Needed: a non-return flap for the water outlets of a jet-driven pool cleaner, 120,000 a year. The running pump's jet must lift it clear; at the idle pump, suction must hold it shut.

Datum: the hinge axis, x along it, z up.
- Two lugs, 6.4 mm wide, stand at x = ±16. Their saddles are 2.7 mm wide, open upward, and their outsides reach 2.8 mm from the axis. Once the flap is in, two ribs of the cover above close the saddles, 2.3 mm over the axis.
- The mouth's foot lies 25 mm below the axis and is 61 mm wide with 8 mm corners. Each side leans out 9° upward.
- A ledge behind, 1 mm from the axis plane and tilted 12° with the foot outward, leaves an opening 2 mm smaller all round.
- A fixed lip runs 1.4 mm behind the axis.

The flap swings 79° from shut to a stop. The jet is 5 m³/h with about 1.2 N of thrust; suction is at most 1.4 kPa. Sun and chlorinated water.

A flap that costs thrust wastes battery, so it should weigh almost nothing under water. ASA is only about 7% denser than water: the 3 to 4 cm³ used here weigh under 0.3 g submerged. It also stands the sun, and it is injection moulded with hinge and plate in one.

The plate is 2 mm thick and 59.8 mm wide at its foot. That leaves about 0.7 mm at each side of the mouth and at least 0.6 mm below, and still laps the ledge by about 1.3 mm at the sides. Its middle is pushed forward 1.4 mm and hollowed behind, which stiffens it without a thick section.

The hinge is a 2.4 mm bar along the whole top edge. It turns in the saddles with 0.15 mm of play below, in front and behind, and passes the fixed lip by 0.2 mm, so little water gets over the top. Upward the cover's ribs stop it after 1.1 mm at most, which keeps it in the saddles; when it is shut, the lower edges of its notches, 3.3 mm below the axis, meet the lugs sooner, after about 0.5 mm. Two notches, 7.2 mm wide, clear the lugs by 0.4 mm at each side.

CAD program (build123d, mm):

```python
"""Outlet flap."""

import functools
import math
from build123d import *

DRAFT = 1
MOUTH_Z = 121.3
MOUTH_HALF = 30.5
MOUTH_FLARE = 9
MOUTH_R = 8
FLAP_AXIS = (84.3, 146.3)
FLAP_T = 2
FLAP_BAR_D = 2.4
LUG_X, LUG_W, LUG_R = 16, 6.4, 2.8


def tan(degrees):
    return math.tan(math.radians(degrees))


def both_sides(half):
    """Corners on the +x side, and their mirror images."""
    return [p for p in half if p[0]] + [(-p[0], *p[1:]) for p in half[::-1] if p[0] or len(p) < 3 or p[2]]


def outline(points, grow=0, radius=0):
    """A face in XY through corners (x, y) or (x, y, radius), moved outward by grow."""
    ring = [Vector(p[0], p[1]) for p in points]
    turn = math.copysign(1, sum(a.cross(b).Z for a, b in zip(ring, ring[1:] + ring[:1])))
    ends, edges = [], []
    for k, corner in enumerate(ring):
        a, b = (corner - ring[k - 1]).normalized(), (ring[(k + 1) % len(ring)] - corner).normalized()
        corner = corner + Vector(a.Y + b.Y, -a.X - b.X) * (turn * grow / (1 + a.dot(b)))
        r = points[k][2] if len(points[k]) > 2 else radius
        r = r and max(r + grow * math.copysign(1, a.cross(b).Z * turn), 0.8)
        back = r * tan(a.get_angle(b) / 2)
        ends.append((corner - a * back, a, corner + b * back))
    for k, (start, way, end) in enumerate(ends):
        edges.append(Edge.make_line(ends[k - 1][2], start))
        if (end - start).length > 1e-6:
            edges.append(Edge.make_tangent_arc(start, way, end))
    face = Face(Wire(edges))
    return face if turn > 0 else -face


def prism(points, z_wide, z_narrow, draft=DRAFT, grow=0, radius=0):
    """The outline at z_wide, drawn in by the draft toward z_narrow."""
    face = Pos(Z=z_wide) * outline(points, grow, radius)
    if not draft:
        return Solid.extrude(face, (0, 0, z_narrow - z_wide))
    narrow = Pos(Z=z_narrow) * outline(points, grow - abs(z_narrow - z_wide) * tan(draft), radius)
    return Solid.make_loft([face.outer_wire(), narrow.outer_wire()], ruled=True)


def rod(d, start, end):
    way = Vector(end) - Vector(start)
    return Solid.make_cylinder(d / 2, way.length, Plane(start, z_dir=way))


def block(xs, ys, zs):
    return Solid.make_box(*(abs(b - a) for a, b in (xs, ys, zs)), Plane((min(xs), min(ys), min(zs))))


def cut(*tools):
    add(list(tools), mode=Mode.SUBTRACT)


@functools.cache
def make_outlet_flap():
    """Hangs along -z from its hinge, the face toward +y. To lie shut on the ledge it is turned 12° about the hinge, foot toward +y."""
    drop = FLAP_AXIS[1] - MOUTH_Z - 0.3
    half = MOUTH_HALF - 0.6 + drop * tan(MOUTH_FLARE)
    plan = both_sides([(MOUTH_HALF - 0.6, -drop, MOUTH_R - 0.5), (half, 0, 0)])
    field = both_sides([(MOUTH_HALF - 1.8, 1.2 - drop, MOUTH_R - 1), (MOUTH_HALF + 1.4, -LUG_R - 1, 3)])
    face_on = Plane((0, 0, 0), x_dir=(-1, 0, 0), z_dir=(0, 1, 0))
    with BuildPart() as flap:
        add(face_on * prism(plan, -FLAP_T / 2, FLAP_T / 2, 3))
        add(face_on * prism(field, FLAP_T / 2 - 0.2, FLAP_T / 2 + 1.4, 62))
        cut(face_on * prism(field, -FLAP_T / 2 - 0.2, -FLAP_T / 2 + 1.3, 62, -1.4))
        for x in (LUG_X, -LUG_X):
            cut(block((x - LUG_W / 2 - 0.4, x + LUG_W / 2 + 0.4), (-3, 3), (-LUG_R - 0.5, 3)))
        add(rod(FLAP_BAR_D, (-half - 0.05, 0, 0), (half + 0.05, 0, 0)))  # the bar is also the top edge, which turns close to the duct's lip
    return flap.part


result = make_outlet_flap()
```
